- Job: carries a circuit board and a contactor on the outside of a carrier's chassis wall.
- Datum: the wall's outer face (x = 0), the floor (z = 0) and the board's centre (y = 0, forward).
- Wall: M5 threads at z = 178 and y = -70, 35 and 140. Its top edge is at z = 190.
- Board: 98 x 170, centred at x = 62, held at its corners on M3 standoffs in an 88 x 160 pattern. Its underside is at z = 164.
- Contactor: foot 80 long across the carrier, M4 screws at x = 36 and 104, y = 132; 0.19 kg.
- A suspension arm moves below, up to z = 145. The body's side sheet is at x = 160.
- Plugging in cables pushes down with about 50 N.
- Indoors; 300 a year.

Everything hangs on one wall, so an angle with a single bend is enough: a flange for the three wall screws and a floor for the two units. I use 2 mm 5052, laser-cut, bent and anodised.

The floor reaches 114 from the wall, 3 past the board. It is 255 long, which holds board and contactor one behind the other. Its underside is at z = 156, 11 above the moving arm, and 9 remains below the contactor's pressed-in nuts.

A 50 N push at the outer edge bends the floor by 50 N x 112 mm / 170 mm³ = 33 MPa. The edge sags about 2 mm, still clear of the arm. The flange is 32 high and ends 2 below the wall's top.

Standoffs and nuts are pressed into the sheet, so both units are screwed down from above with nothing to hold underneath.

The model, in build123d:

```python
"""Power tray, drawn where it sits in the carrier: the wall's outer face is at x = 158, the board's centre at y = -300, and the floor at z = 0."""

from build123d import *

BAY, WEB_T, WEB_TOP = 152, 6, 190  # BAY is half the room between the two chassis walls; WEB is such a wall
WEB_OUT = BAY + WEB_T
SHEET, SHEET_R = 2, 2.5  # the sheet's thickness and its inner bend radius
TRAY_Z, TRAY_SPAN, TRAY_OUT, TRAY_SCREW_Z, TRAY_SCREWS = 156, (-390, -135), 272, 178, (-370, -265, -160)
BOARD_X = 220
POWER_BOARD = (98, 170)
POWER_Y = -300
CONTACTOR_AT = (228, -168)
CONTACTOR_EARS = 34
METRIC = {3: (0.5, 3.4, 2.5, 5.5), 4: (0.7, 4.5, 3, 7), 5: (0.8, 5.5, 4, 8.5), 6: (1, 6.6, 5, 10), 8: (1.25, 9, 6, 13), 10: (1.5, 11, 8, 16)}
CLEAR = {d: row[1] for d, row in METRIC.items()}
CLINCH_HOLE = {4: 5.4, 5: 6.4}
STANDOFF_HOLE = {3: 4.2, 4: 7.1}
X, Y, Z = Vector(1, 0, 0), Vector(0, 1, 0), Vector(0, 0, 1)
SIDES = (1, -1)


def corners(size, inset=5):
    """The four screw places of a board."""
    return [(u * (size[0] / 2 - inset), v * (size[1] / 2 - inset)) for u in SIDES for v in SIDES]


def shifted(spots, by):
    return [(x + by[0], y + by[1]) for x, y in spots]


def drill(spots, way, diameter, depth, point=False):
    """Holes in the open part, from each spot along way; point leaves the cone of a 118 degree drill."""
    for at in spots:
        add(Solid.make_cylinder(diameter / 2, depth, Plane(at, z_dir=way)), mode=Mode.SUBTRACT)
        if point:
            add(Solid.make_cone(diameter / 2, 0, 0.3 * diameter, Plane(Vector(at) + way * depth, z_dir=way)), mode=Mode.SUBTRACT)


def folded(plane, line, thickness=SHEET, radius=SHEET_R):
    """The section of a bent sheet, from the corners of its middle line."""
    points = [Vector(p) for p in line]
    lefts = [Z.cross((b - a).normalized()) for a, b in zip(points, points[1:])]
    mitres = [lefts[0], *((m + n) / (1 + m.dot(n)) for m, n in zip(lefts, lefts[1:])), lefts[-1]]
    faces = {side: [p + m * (side * thickness / 2) for p, m in zip(points, mitres)] for side in SIDES}
    with BuildSketch(plane) as section:
        with BuildLine():
            Polyline(*faces[-1], *faces[1][::-1], close=True)
        make_face()
        for k, (m, n) in enumerate(zip(lefts, lefts[1:]), 1):
            for side in SIDES:
                inner = m.cross(n).Z * side > 0
                fillet(section.vertices().sort_by_distance(faces[side][k])[0], radius if inner else radius + thickness)
    return section.sketch


TRAY_FOLD = [(WEB_OUT + SHEET / 2, WEB_TOP - 2), (WEB_OUT + SHEET / 2, TRAY_Z + SHEET / 2), (TRAY_OUT, TRAY_Z + SHEET / 2)]
POWER_SCREWS = shifted(corners(POWER_BOARD), (BOARD_X, POWER_Y))
CONTACTOR_SCREWS = [(CONTACTOR_AT[0] + s * CONTACTOR_EARS, CONTACTOR_AT[1]) for s in SIDES]


def handed(fold, side):
    return [(side * x, z) for x, z in fold]


side = 1
standoffs = POWER_SCREWS
nuts = CONTACTOR_SCREWS

with BuildPart() as tray:
    extrude(folded(Plane.XZ.offset(-TRAY_SPAN[0]), handed(TRAY_FOLD, side)), TRAY_SPAN[1] - TRAY_SPAN[0], dir=Y)
    drill([(side * WEB_OUT, y, TRAY_SCREW_Z) for y in TRAY_SCREWS], X * side, CLEAR[5], SHEET)
    drill([(x, y, TRAY_Z) for x, y in standoffs], Z, STANDOFF_HOLE[3], SHEET)
    drill([(x, y, TRAY_Z) for x, y in nuts], Z, CLINCH_HOLE[4], SHEET)

result = tray.part
```
